Upper back cover and top of a robot's camera mast, 150 a year. Origin: the base's axis at floor level, x toward the mast's back.

The lower end, at 960 mm, continues a D-shaped cover: flat open side at x = 113, 164 mm wide, back at x = 191. In front, a head with a matching collar meets the open side. The collar is upright to 1,495 mm, then slopes in to 60 mm wide at 1,523 mm, where the top must end.

An emergency stop switch goes through the top at x = 140. It has a 16 mm threaded body, 26 mm deep, with a 20 mm flange and a nut below. People hit it hard.

Three ribs, 20 mm high and centred at 960, 1,185 and 1,410 mm, follow your inside and tie the cover to the frame's 40 mm square post, which reaches x = 183 and 1,475 mm high. A shopper may push the back with 65 N at 1,410 mm. The cover comes off backward.

Like any cover that leaves backward, this one can be formed with its back up and its open side down. Vacuum forming ABS needs only a simple form at 150 a year. The sheet must start at 5 mm: round the D, 164 mm of it stretch to about 251 mm, which leaves about the 3 mm drawn, where a 3 mm sheet would leave 2. The form sets the inside, so ribs and post keep their room.

The D narrows toward the back by at least 12 degrees a side, so it releases freely, and the section can stay constant up to 1,495 mm. The top would stand parallel to the draw, so it falls 3 degrees toward the back as draft.

Above 1,495 the walls slope in to a flat 60 mm wide that runs back to about x = 162. The slopes meet the head's collar and spare the sheet a deep square corner. The flat has room for the switch's flange, in a 16.5 mm hole drilled square to it.

Alone, the flat would be too weak for hard hits on the switch. A hand's 200 N counts double when it strikes, and 400 N in the middle of the flat's 49 mm width there would bend a strip 50 mm wide, less the 16.5 mm hole, to 400 x 49 / 4 / (33.5 x 3² / 6) = 98 MPa, while ABS yields at about 40. The slopes beside it are ABS too, lie at under 30 degrees and can spread at the open front. So a tube, 42 mm outside and 28 mm inside, stands round the switch and its nut and takes the blow down to the frame. It is turned from ABS bar and cemented under the flat after forming. The flat then spans only the 4 mm from the switch's flange to the tube, where 400 N bend it to 400 x 4 / (π x 20 x 3² / 6) = 17 MPa.

The tube ends 0.5 mm above the post and, in front of the post, 0.5 mm above the head's bracket, whose top lies at 1,476 mm. The slopes flex through that gap before the frame bears the blow, and the cover still comes off backward. The switch's lead leaves through a notch in the tube's side.

The 65 N push lands on the rib at 1,410 mm, which passes it to the frame, so the sheet needs no ribs of its own. Inside, 5 mm remains between back and post.

The model, in build123d:

```python
"""Mast shell."""

import functools
import math
from bisect import bisect
from itertools import accumulate
from build123d import *

BASE_R = 210
WALL = 3  # of all shells
CONE_Z = 316
DECK_Z, SEAM_Z, SHOULDER_Z, TOP_Z = 434, 960, 1495, 1523
BAND_DRAFT = 1.1  # the base's cover, far below this part, narrows by this
DECK_X, DECK_HALF, DECK_CORNER = -79, 121, 42
FACE_X = 113
MAST_BACK, MAST_FULL, MAST_POWER = 191, 90, 2.8
CROWN_BACK, CROWN_HALF = 162, 30  # the flat on top of the mast
CROWN = [(SHOULDER_Z, 0), (SHOULDER_Z + 5, 0.06), (TOP_Z - 2, 0.84), (TOP_Z, 1)]  # height, part of the way in to that flat
CROWN_DRAFT = 3  # degrees
CONE_R = BASE_R - BAND_DRAFT
ROWS = [
    (CONE_Z, -CONE_R, CONE_R, CONE_R, CONE_R, 2),
    (375, -144, 122, 163, 208, 2.25),
    (DECK_Z, DECK_X, DECK_CORNER, DECK_HALF, 205, 2.6),
    (470, -52, DECK_CORNER, 109, 203, 2.7),
    (510, -46, DECK_CORNER, 102, 201, MAST_POWER),
    (600, -46, DECK_CORNER, 94, 198, MAST_POWER),
    (760, -46, DECK_CORNER, MAST_FULL, 193, MAST_POWER),
    (900, -46, DECK_CORNER, MAST_FULL, MAST_BACK, MAST_POWER),
    (SEAM_Z, -46, DECK_CORNER, MAST_FULL, MAST_BACK, MAST_POWER),
]
SECTION_POINTS = 24
STOP_X = 140
PUSH_HOLE = 16.5
SPINE_FRONT, SPINE_TOP = 143, 1475  # the frame's post
ARM_Z = 1476  # top of the head's bracket, in front of the post
STAND_D, STAND_BORE, STAND_GAP = 42, 28, 0.5  # the tube that takes blows on the stop switch down to post and bracket
STAND_NOTCH, STAND_NOTCH_X = (12, 14), 145  # lets the switch's lead out: width and height


def row_at(z):
    """The section's sizes at any height, on curves through ROWS that never overshoot."""
    rates = [[(v - u) / (b[0] - a[0]) for u, v in zip(a, b)] for a, b in zip(ROWS, ROWS[1:])]
    slopes = [rates[0], *([2 * p * q / (p + q) if p * q > 0 else 0 for p, q in zip(a, b)] for a, b in zip(rates, rates[1:])), rates[-1]]
    k = min(max(bisect([row[0] for row in ROWS], z) - 1, 0), len(ROWS) - 2)
    h = ROWS[k + 1][0] - ROWS[k][0]
    t = (z - ROWS[k][0]) / h
    return [(1 + 2 * t) * (1 - t) ** 2 * a + t * (1 - t) ** 2 * h * p + t * t * (3 - 2 * t) * b + t * t * (t - 1) * h * q for a, b, p, q in zip(ROWS[k], ROWS[k + 1], slopes[k], slopes[k + 1])]


def half_width(x, z):
    _, _, _, half, back, power = row_at(min(max(z, CONE_Z), SEAM_Z))
    return half * (1 - (max(x, 0) / back) ** power) ** (1 / power)


MAST_HALF = half_width(FACE_X, SEAM_Z)


def spaced(fine, count):
    """Points at even steps along a fine polyline."""
    run = [0, *accumulate((b - a).length for a, b in zip(fine, fine[1:]))]
    spots = [(bisect(run, s := run[-1] * k / count) - 1, s) for k in range(1, count)]
    return [fine[0], *(fine[i] + (fine[i + 1] - fine[i]) * ((s - run[i]) / (run[i + 1] - run[i])) for i, s in spots), fine[-1]]


def d_outline(z, front, inset=0):
    """Points round the D of the mast at height z, from x = front back, and so far inside the skin."""
    _, _, _, half, back, power = row_at(min(z, SEAM_Z))
    start = math.asin((front / back) ** (power / 2))
    turns = [start + (math.pi / 2 - start) * k / 300 for k in range(300)]
    side = spaced([*(Vector(back * math.sin(a) ** (2 / power), half * math.cos(a) ** (2 / power)) for a in turns), Vector(back, 0)], SECTION_POINTS // 2)
    points = side + [Vector(p.X, -p.Y) for p in side[-2::-1]]
    return [p + t.cross(Vector(0, 0, 1)) * inset for p, t in zip(points, tangents(points))]


def tangents(points):
    return [(points[min(k + 1, len(points) - 1)] - points[max(k - 1, 0)]).normalized() for k in range(len(points))]


def d_wire(points):
    return Wire([Edge.make_spline(points, parameters=list(range(len(points)))), Edge.make_line(points[-1], points[0])])


@functools.cache
def mast_body(wall=0, past=0):
    """The upper mast with its chamfered top; with a wall, the room inside."""
    slope, rings = math.tan(math.radians(CROWN_DRAFT)), []
    for z, part in [(SEAM_Z - past, 0), *CROWN]:
        long, wide = 1 + part * ((CROWN_BACK - FACE_X) / (MAST_BACK - FACE_X) - 1), 1 + part * (CROWN_HALF / MAST_HALF - 1)
        rings.append([Vector(FACE_X + (p.X - FACE_X) * long, p.Y * wide, z - (p.X - FACE_X) * long * slope * part) for p in d_outline(SEAM_Z, FACE_X - 20)])
    if wall:
        normals = [[t.cross(q - p).normalized() for p, q, t in zip(low, high, tangents(low))] for low, high in zip(rings, rings[1:])]
        normals = [normals[0], *normals, [Vector(-slope, 0, -1).normalized()] * len(rings[0])]
        rings = [[p + (m + n) * (wall / (1 + m.dot(n))) for p, m, n in zip(*three)] for three in zip(rings, normals, normals[1:])]
    return Solid.make_loft([d_wire(points) for points in rings], ruled=True)


def crown_place(x):
    return Location((FACE_X, 0, TOP_Z), (0, CROWN_DRAFT, 0)) * Pos(x - FACE_X, 0, 0)


def stop_stand():
    """A tube round the stop switch, cemented square under the flat; its foot is level, just above post and bracket."""
    foot, front_foot = SPINE_TOP + STAND_GAP, ARM_Z + STAND_GAP
    with BuildPart() as stand:
        with BuildSketch(Plane(crown_place(STOP_X) * Pos(0, 0, -WALL / 2))):
            Circle(STAND_D / 2)
            Circle(STAND_BORE / 2, mode=Mode.SUBTRACT)
        extrude(amount=SPINE_TOP - TOP_Z)
        with BuildSketch(Plane.XZ):
            Polygon((FACE_X, front_foot), (SPINE_FRONT, front_foot), (SPINE_FRONT, foot), (MAST_BACK, foot), (MAST_BACK, TOP_Z), (FACE_X, TOP_Z), align=None)
        extrude(amount=STAND_D, both=True, mode=Mode.INTERSECT)
        with Locations((STAND_NOTCH_X, 0, foot)):
            Box(STAND_NOTCH[0], STAND_D, STAND_NOTCH[1], align=(Align.CENTER, Align.MIN, Align.MIN), mode=Mode.SUBTRACT)
    return stand.part


@functools.cache
def make_mast_shell():
    with BuildPart() as shell:
        add(mast_body())
        add(mast_body(WALL, 10), mode=Mode.SUBTRACT)
        split(bisect_by=Plane.YZ.offset(FACE_X))
        add(stop_stand())
        with Locations(crown_place(STOP_X)):
            Cylinder(PUSH_HOLE / 2, 4 * WALL, mode=Mode.SUBTRACT)
    return shell.part


result = make_mast_shell()
```
